A planet gear needs an axle on one arm of its carrier. The gear is 4 mm wide and has a sintered bronze bush of 4 mm bore; a steel washer, 4.05 × 8 × 0.5 mm, lies between it and the arm, and the gear wants about 0.1 mm of end play. The arm is 2.4 mm thick, with another part turning 0.4 mm beyond it, and a fixed sheet lies 5.87 mm in front of the arm's face. The hole in the arm is 2.98 mm across, countersunk to 3.3 mm at that face. The peak load is 150 N across the axle, at up to 610 rpm in grease. No second support fits on the open side. Yearly need: 9,000.

With support on one side only, the axle must hold the gear, set its end play and stand firm in the arm. I turn it in one piece from 100Cr6, harden it through and grind the running and press surfaces.

A 6 × 0.8 mm head keeps the gear on. The 3.97 mm track is 4.6 mm long up to its shoulder: gear, washer and 0.1 mm of play. Pressing the shoulder against the arm therefore sets the play without measuring. The head ends 5.4 mm from the arm and clears the sheet by 0.47 mm.

The end in the arm is 3 mm across, 0.02 mm over its hole for the press fit, and 2.4 mm long, flush with the far side. The load acts 2.55 mm from the shoulder, so the bending stress there is 150 × 2.55 / 2.65 = 144 MPa, low for hardened steel. A sharp inner corner at the shoulder can't be ground, though, and invites a crack. This corner therefore has a radius of 0.1 mm, which the hole's countersink clears. The notch raises the stress about 2.2 times, to some 320 MPa, which hardened 100Cr6 still bears easily. The corner under the head carries no load, but the track is ground up to it, so it has the same radius; the bush's 0.15 mm chamfer clears it.

The part in CadQuery (millimetres):

```python
"""Input planet pin. It stands on its head: z = 0 is the head's outer face, and the arm's face lies at z = 5.4."""

import cadquery as cq

EDGE = 0.2
LEAD = 0.3
PILOT = 0.03
IN_FACE = 4
IN_BUSH = (4, 8, 4)
WASHER, END_PLAY = (4.05, 8, 0.5), 0.1  # DIN 988
IN_PIN_HEAD_D, IN_PIN_HEAD_T, IN_PIN_END = 6, 0.8, 3  # the shoulder at its end sets the planet's end play
IN_PIN_CORNER = 0.1  # radius of both inner corners, which can't be ground sharp; the bush's chamfer and the hole's countersink clear it
CARRIER_T = 2.4
WASHER_T = WASHER[2]
IN_BAY_H = IN_FACE + WASHER_T + END_PLAY
IN_TRACK_D, IN_PIN_SHOULDER = IN_BUSH[0] - PILOT, IN_PIN_HEAD_T + IN_BAY_H
IN_PIN_L = IN_PIN_SHOULDER + CARRIER_T

pin = (
    cq.Workplane("XZ")
    .moveTo(0, 0)
    .lineTo(IN_PIN_HEAD_D / 2 - EDGE, 0)
    .lineTo(IN_PIN_HEAD_D / 2, EDGE)
    .lineTo(IN_PIN_HEAD_D / 2, IN_PIN_HEAD_T)
    .lineTo(IN_TRACK_D / 2 + IN_PIN_CORNER, IN_PIN_HEAD_T)
    .tangentArcPoint((-IN_PIN_CORNER, IN_PIN_CORNER))
    .lineTo(IN_TRACK_D / 2, IN_PIN_SHOULDER)
    .lineTo(IN_PIN_END / 2 + IN_PIN_CORNER, IN_PIN_SHOULDER)
    .tangentArcPoint((-IN_PIN_CORNER, IN_PIN_CORNER))
    .lineTo(IN_PIN_END / 2, IN_PIN_L - LEAD)
    .lineTo(IN_PIN_END / 2 - LEAD, IN_PIN_L)
    .lineTo(0, IN_PIN_L)
    .close()
    .revolve(360, (0, 0), (0, 1))
)

result = pin
```
